This part closes the right side of a machine skate's battery box and carries the foot of a gas strut that holds the lid open.

Positions are from the rear wall's inner face, forward, and from the floor's upper face:
- The floor runs forward to 233.5 mm. From there a caster shelf, 30 mm up, runs to the front wall's inner face at 308.5 mm.
- The rear wall joins the floor with an inside bend radius of 3 mm.
- The closed lid's underside is level at 115 mm up to 289 mm forward, then falls at 45 degrees. It rests on this part. Its rear bend has an inside radius of 2 mm.
- The strut's foot is an M6 screw at 282 mm forward and 53 mm up. The strut pushes with 120 N, 19 mm outside the part.
- The box is 3 mm mild steel, welded. Dry halls.
- 300 a year.

Every edge of this panel follows a neighbour, so a flat blank cut by laser to that outline is the whole part; it needs no folds. I use 3 mm S235, like the rest of the box, which suits the welds along floor, shelf and walls.

The lower edge steps up by 30 mm over the caster shelf. The rear corners are cut off by 3 mm at the floor and 2 mm at the top, to clear the bends of the box and the lid. The top edge lies at 115 mm and carries the closed lid along its length. In front it falls at 45 degrees, a little under the lid's slope, so that the lid rests on the level edge alone.

The only hole is 6.6 mm, for the strut's screw. The strut's 120 N at 19 mm puts 2.3 N·m into the sheet, which needs no stiffener.

The part in CadQuery (millimetres):

```python
"""Right panel. Forward is -x and up is +y. The origin lies 3 mm behind the rear wall's inner face and 3 mm below the floor's upper face."""

import cadquery as cq

SHEET, SHEET_R = 2, 2
TRAY, TRAY_R = 3, 3
TRAY_FRONT = -557.5
TRAY_REAR = -243
TRAY_BOTTOM = 33
TRAY_FLOOR = TRAY_BOTTOM + TRAY
WELL, SHELF_TOP = 78, 66
WELL_Y = TRAY_FRONT + WELL
LID_TOP = 153
LID_FRONT = -561
LID_CREASE_Y = -536
LID_NOSE_Z = 128
STRUT_FOOT = (-528, 89)
FAN_AT = (-285, 82)
FAN_HOLES = 50
FAN_BORE = 57
SWITCH_AT, SWITCH_HOLES, SWITCH_WINDOW = (-352, 70), 48, (32, 22)
SOCKET_AT, SOCKET_HOLES, SOCKET_D = (-430, 72), 36, 22
METER_AT, METER_HOLES, METER_WINDOW = (-365, 101), 48, (34, 16)
ANTENNA_AT = (-505, 122)
SMA_HOLE = 6.6
CLEAR = {3: 3.4, 4: 4.5, 5: 5.5, 6: 6.6, 8: 9, 10: 11, 12: 13.5}
CLINCH_HOLE = 5.4  # self-clinching nut M4
BOTH = (1, -1)


def grid(pitch_x, pitch_y, centre=(0, 0)):
    """Two or four places round a centre."""
    return sorted({(centre[0] + a * pitch_x / 2, centre[1] + b * pitch_y / 2) for a in BOTH for b in BOTH})


PANEL_SCREWS = grid(SWITCH_HOLES, 0, SWITCH_AT) + grid(SOCKET_HOLES, 0, SOCKET_AT) + grid(METER_HOLES, 0, METER_AT)
FAN_SCREWS = grid(FAN_HOLES, FAN_HOLES, FAN_AT)
equipped = False

front, rear, top = TRAY_FRONT + TRAY, TRAY_REAR - TRAY, LID_TOP - SHEET
slope = (LID_TOP - LID_NOSE_Z) / (LID_CREASE_Y - LID_FRONT)
nose_z = LID_NOSE_Z + slope * (front - LID_FRONT) - 2 * SHEET
corners = [(front, SHELF_TOP), (WELL_Y, SHELF_TOP), (WELL_Y, TRAY_FLOOR), (rear - TRAY_R, TRAY_FLOOR), (rear, TRAY_FLOOR + TRAY_R),
           (rear, top - SHEET_R), (rear - SHEET_R, top), (front + (top - nose_z) / slope, top), (front, nose_z)]
panel = (
    cq.Workplane("XY", origin=(-TRAY_REAR, -TRAY_BOTTOM, 0))
    .polyline(corners).close()
    .pushPoints([STRUT_FOOT]).circle(CLEAR[6] / 2)
)
if equipped:
    for places, d in (([FAN_AT], FAN_BORE), ([SOCKET_AT], SOCKET_D + 0.5), ([ANTENNA_AT], SMA_HOLE), (FAN_SCREWS + PANEL_SCREWS, CLINCH_HOLE)):
        panel = panel.pushPoints(places).circle(d / 2)
    for place, (width, height) in ((SWITCH_AT, SWITCH_WINDOW), (METER_AT, METER_WINDOW)):
        panel = panel.pushPoints([place]).rect(width + 0.6, height + 0.6)

result = panel.extrude(TRAY)
```
